Please design the load surface of a factory delivery robot. Crates are slid on by hand, so nothing may stand proud. It carries 1,000 N, at worst on a 400 mm long patch in the middle.

Datum: middle of the robot, front toward -y.
- **Support:** two rails, 25 mm wide, at x = ±197.5, and level cross members at y = -180 and 324. The rails have M5 threads at y = -295, -125, 85 and 305.
- **Outline:** stay inside the body's top edge: 470 mm wide, rear at y = 352 with 35 mm corners, front bowed to 1,900 mm radius with its nose at y = -346 and 30 mm corners.
- **Mast:** its collar is 157 mm wide and reaches back to y = -292. Its foot, 210 mm wide, lies 2.5 mm below the top of the rails and reaches back to y = -206.
- **Racks:** four M6 screws from above at x = ±175, y = -150 and 267.

Keep it light; people lift it off to reach the battery. 200 a year.

One flat sheet of 5 mm 5052-H32, laser-cut, countersunk and powder-coated. Taking a 400 mm wide strip across the 370 mm between the rails, 1,000 N in the middle gives 56 MPa and about 3.6 mm of sag. Steel of the same stiffness would be 3.5 mm thick and weigh about twice the 4 kg.

The thickness also hides the screws: an M5 countersink is 2.9 mm deep. The rack's threads can't be cut well in soft sheet that sees many screwings, so four 8.7 mm holes take M6 clinch nuts from below, clear of the rails.

The outline follows the body 6 mm inside its edge. A notch 212 mm wide, back to y = -272, passes the mast with 20 mm to spare behind the collar. That leaves 618 mm of unbroken length.

The part in FreeCAD (millimetres):

```python
"""Deck."""

from math import cos, radians, sin, tan
import FreeCAD as App
import Part
from FreeCAD import Vector

SIDES = (1, -1)  # left, right
CLEAR = {3: 3.4, 4: 4.5, 5: 5.5, 6: 6.6, 8: 9}
CLINCH = {3: (4.2, 6.3, 1.5), 4: (5.4, 7.9, 2), 6: (8.7, 11, 4)}  # hole, body, height
SUNK_HEAD = 2.24  # ISO 10642, in diameters


def pair(x, *ys):
    """Points on both sides of the middle."""
    return [(s * x, y) for s in SIDES for y in ys]


WIDTH = 470
LENGTH = 704
HALF, REAR_Y = WIDTH / 2, LENGTH / 2
NOSE_Y = -346
BUMPER_Y = -LENGTH / 2
BOW_R = 1900
BOW_ANGLE = 6
FRONT_R = 30
REAR_R = 35
POST_X = 197.5
DECK_T, DECK_INSET, DECK_NOTCH_Y = 5, 6, -272
DECK_SCREW_YS = (-295, -125, 85, 305)
RACK_HOLES = pair(175, -150, 267)  # M6 threads for a rack or load stops
FOOT_W = 210


def holes(points, d, z0, z1):
    """Round holes between two heights."""
    return [Part.makeCylinder(d / 2, z1 - z0, Vector(x, y, z0)) for x, y in points]


def countersunk(points, d, top):
    r, head_r = CLEAR[d] / 2, SUNK_HEAD * d / 2
    depth = head_r - r
    sinks = [Part.makeCone(r, head_r, depth, Vector(x, y, top - depth)) for x, y in points]
    return holes(points, CLEAR[d], 0, top) + sinks


def outline(points):
    """A face through corners (x, y) or (x, y, radius)."""
    corners = []
    for i, p in enumerate(points):
        at = Vector(p[0], p[1], 0)
        if len(p) == 2:
            corners.append((at,))
            continue
        before, after = points[i - 1], points[(i + 1) % len(points)]
        u = (Vector(before[0], before[1], 0) - at).normalize()
        v = (Vector(after[0], after[1], 0) - at).normalize()
        half_angle = u.getAngle(v) / 2
        reach = p[2] / tan(half_angle)
        middle = at + (u + v).normalize() * (p[2] / sin(half_angle) - p[2])
        corners.append((at + u * reach, middle, at + v * reach))

    edges = []
    for i, corner in enumerate(corners):
        edges.append(Part.LineSegment(corners[i - 1][-1], corner[0]).toShape())
        if len(corner) == 3:
            edges.append(Part.Arc(*corner).toShape())
    return Part.Face(Part.Wire(edges))


def prism(points, z0, z1):
    face = outline(points)
    face.translate(Vector(0, 0, z0))
    return face.extrude(Vector(0, 0, z1 - z0))


def oblong(wide, long, r, z0, z1, at=(0, 0)):
    """A rounded rectangle between two heights."""
    x, y = at
    corners = [(-1, -1), (1, -1), (1, 1), (-1, 1)]
    return prism([(x + i * wide / 2, y + j * long / 2, r) for i, j in corners], z0, z1)


def bow(nose_y, half=HALF, radius=BOW_R, angle=BOW_ANGLE):
    """Right corner, apex and left corner of the tangents to the bowed front."""
    apex = nose_y - radius * (1 / cos(radians(angle)) - 1)
    corner = apex + half * tan(radians(angle))
    return (-half, corner), (0, apex), (half, corner)


def plan(nose_y, inset=0):
    """The body's outline."""
    half, radius, corner_r = HALF - inset, BOW_R - inset, FRONT_R - inset
    right, apex, left = bow(nose_y + inset, half, radius)
    rear = [(s * half, REAR_Y - inset, REAR_R - inset) for s in SIDES]
    return [(*right, corner_r), (*apex, radius), (*left, corner_r), *rear]


def make_deck():
    deck = prism(plan(NOSE_Y, DECK_INSET), 0, DECK_T)
    deck = deck.cut(oblong(FOOT_W + 2, 2 * (DECK_NOTCH_Y - BUMPER_Y), 5, 0, DECK_T, (0, BUMPER_Y)))
    deck = deck.cut(countersunk(pair(POST_X, *DECK_SCREW_YS), 5, DECK_T))
    deck = deck.cut(holes(RACK_HOLES, CLINCH[6][0], 0, DECK_T))
    return deck.removeSplitter()


result = make_deck()
Part.show(result)
```
